Under the nose of a household robot, two metal faces meet the sprung contacts of its charging dock, which press upward and carry 0.6 A at 19 V. The robot may park 6 mm off in any direction from the face's centre. Each face lies against the underside of a plastic floor 2 mm thick, with two slots of 6 by 1.2 mm through it, centred 8.8 mm before and behind the face's centre. Inside, a lead is soldered on, in a recess of 18 by 21.6 mm. The faces are wiped at every docking and see dust and damp. The maker needs 120,000 a year.

A contact that lands 6 mm off must still find metal, so the face is 20 by 16.4 mm with corners of 1.5 mm radius. That leaves 4 mm beyond the error one way and 2.2 mm the other.

I stamp it from 0.4 mm brass, which conducts, solders and folds without cracking. Nickel plating keeps the face from tarnishing. A progressive die suits the number and makes the piece from strip with its tabs upright; the program draws them folded, as fitted.

Two tabs 5 mm wide stand up at the front and rear edges and pass through the slots. They rise by the floor's 2 mm and are then folded inward by 2.5 mm, which clamps the plate with no screw or glue. A folded tab is also where the lead is soldered, inside and away from the wet floor. The bends have an inner radius of one thickness.

CAD program (build123d, mm):

```python
"""Charging plate."""

from build123d import *

L, R = SIDES = (-1, 1)
CONTACT = (20, 18)
CONTACT_T = 0.4


def rect(x0, x1, y0, y1, r=0):
    with BuildSketch() as s:
        with Locations(((x0 + x1) / 2, (y0 + y1) / 2)):
            RectangleRounded(abs(x1 - x0), abs(y1 - y0), r) if r else Rectangle(abs(x1 - x0), abs(y1 - y0))
    return s.sketch


def centred(at, w, h, r=0):
    return rect(at[0] - w / 2, at[0] + w / 2, at[1] - h / 2, at[1] + h / 2, r)


def prisms(sketch, z0, z1, angle=0, on=Plane.XY):
    """The sketch at depth z0 of the plane, extruded to z1 and narrowing that way by the draft angle."""
    solids = []
    for face in sketch.faces():
        solid = Solid.extrude(face.moved(Pos(0, 0, z0)), (0, 0, z1 - z0))
        if angle:
            sides = [f for f in solid.faces() if abs(f.normal_at().Z) < 0.5]
            solid = solid.draft(sides, Plane((0, 0, z0), z_dir=(0, 0, z1 - z0)), angle)
        solids.append(solid.moved(Location(on)))
    return solids


def pad(sketch, z0, z1, angle=0, on=Plane.XY):
    add(prisms(sketch, z0, z1, angle, on))


TAB_W, TAB_RISE, TAB_FOLD = 5, 2, 2.5
folded = True

t, y = CONTACT_T, CONTACT[1] / 2
with BuildPart() as p:
    pad(centred((0, 0), CONTACT[0], CONTACT[1] - 4 * t, 1.5), -t, 0)
    for s in SIDES:
        spine = [(s * (y - 2 * t), -t / 2), (s * (y - t / 2), -t / 2)]
        spine += [(s * (y - t / 2), TAB_RISE + t / 2), (s * (y - t / 2 - TAB_FOLD), TAB_RISE + t / 2)] if folded else [(s * (y - t / 2), TAB_RISE + TAB_FOLD - 0.06)]
        with BuildSketch() as tab:
            with BuildLine():
                FilletPolyline((s * (y - 4 * t), -t / 2), *spine[1:], radius=1.5 * t)
            trace(line_width=t)
        pad(tab.sketch, -TAB_W / 2, TAB_W / 2, on=Plane.YZ)

result = p.part
```
